The rotor of a two-pole, 60 Hz induction motor needs a closed electrical circuit through and round its steel core. The motor gives a pump 120 W at about 3,300 rpm, and 1.3 N m at starting.
- Core: 45.4 mm across, 34 mm long. It has 14 closed slots from radius 14.8 to 21.8 mm, 2.2 mm wide at the inner end and 5.3 mm at the outer, measured before the corners are rounded to 1.2 mm radius. They twist by 20° from end to end, like a right-hand thread.
- Shaft: a 21 mm collar stands against the core's lower face.
- The finished rotor is pushed through the stator's 46 mm bore. Past the core's ends, the stator's winding begins at radius 24 mm.
- Free length beyond the core: 21 mm below, 29 mm above.
- Make 6,000 a year.

Bars and end rings must be one piece of metal, since any joint between them would add resistance. I die-cast them straight into the core in A380, and the closed slots hold the melt.

The slots fix the bars, at about 25 mm² each. The rings are my choice. With 14 bars and two poles, a ring carries 1 / (2 x sin 12.9°) = 2.2 times a bar's current. Each ring is 12 mm high and about 8.4 mm wide, or 100 mm², so it has four times a bar's section and stays the cooler part.

The rings are 44.4 mm across, which passes the 46 mm bore with 0.8 mm a side. Their 27 mm hole clears the shaft's collar by 3 mm. Both faces have draft, so the die lets go.

A380 conducts worse than pure aluminium. At 3,300 rpm the slip turns 120 x 300 / 3,300 = 11 W into heat in the rotor. Speed under load is to be tested.

The part in FreeCAD (millimetres):

```python
"""Rotor cage."""

import math

import FreeCAD as App
import Part
from FreeCAD import Vector

CORE_H = 34
SLOT_CORNER = 1.2
BARS, BAR_R, BAR_W, SKEW = 14, (14.8, 21.8), (2.2, 5.3), 20
END_RING_R, END_RING_H = (13.5, 22.2), 12


def core_slots(radii, widths):
    (inner, outer), (narrow, wide) = radii, (w / 2 for w in widths)
    points = [Vector(inner, -narrow, 0), Vector(outer, -wide, 0), Vector(outer, wide, 0), Vector(inner, narrow, 0)]
    corners = []
    for i, p in enumerate(points):
        back = (points[i - 1] - p).normalize()
        ahead = (points[(i + 1) % len(points)] - p).normalize()
        half = back.getAngle(ahead) / 2
        setback = SLOT_CORNER / math.tan(half)
        middle = (back + ahead).normalize() * (SLOT_CORNER / math.sin(half) - SLOT_CORNER)
        corners.append((p + back * setback, p + middle, p + ahead * setback))
    edges = []
    for i, (start, middle, end) in enumerate(corners):
        edges.append(Part.Arc(start, middle, end).toShape())
        edges.append(Part.LineSegment(end, corners[(i + 1) % len(corners)][0]).toShape())
    return Part.Wire(edges)


def rotor_bars():
    spine = Part.Wire([Part.makeLine(Vector(0, 0, 0), Vector(0, 0, CORE_H))])
    helix = Part.makeHelix(CORE_H * 360 / SKEW, CORE_H, 1)
    sweep = Part.BRepOffsetAPI.MakePipeShell(spine)
    sweep.setAuxiliarySpine(helix, True, 0)
    sweep.add(core_slots(BAR_R, BAR_W))
    sweep.build()
    sweep.makeSolid()
    bar = sweep.shape()
    return [bar.rotated(Vector(0, 0, 0), Vector(0, 0, 1), k * 360 / BARS) for k in range(BARS)]


def end_rings():
    inner, outer = END_RING_R
    rings = []
    for near, far in ((0, -END_RING_H), (CORE_H, CORE_H + END_RING_H)):
        base, axis = Vector(0, 0, near), Vector(0, 0, far - near)
        ring = Part.makeCone(outer, outer - 0.2, END_RING_H, base, axis)
        ring = ring.cut(Part.makeCone(inner, inner + 0.5, END_RING_H, base, axis))
        rims = [e for e in ring.Edges if abs(e.CenterOfMass.z - far) < 1e-4]
        rings.append(ring.makeFillet(1, rims))
    return rings


lower, upper = end_rings()
result = lower.multiFuse([upper] + rotor_bars())
Part.show(result)
```
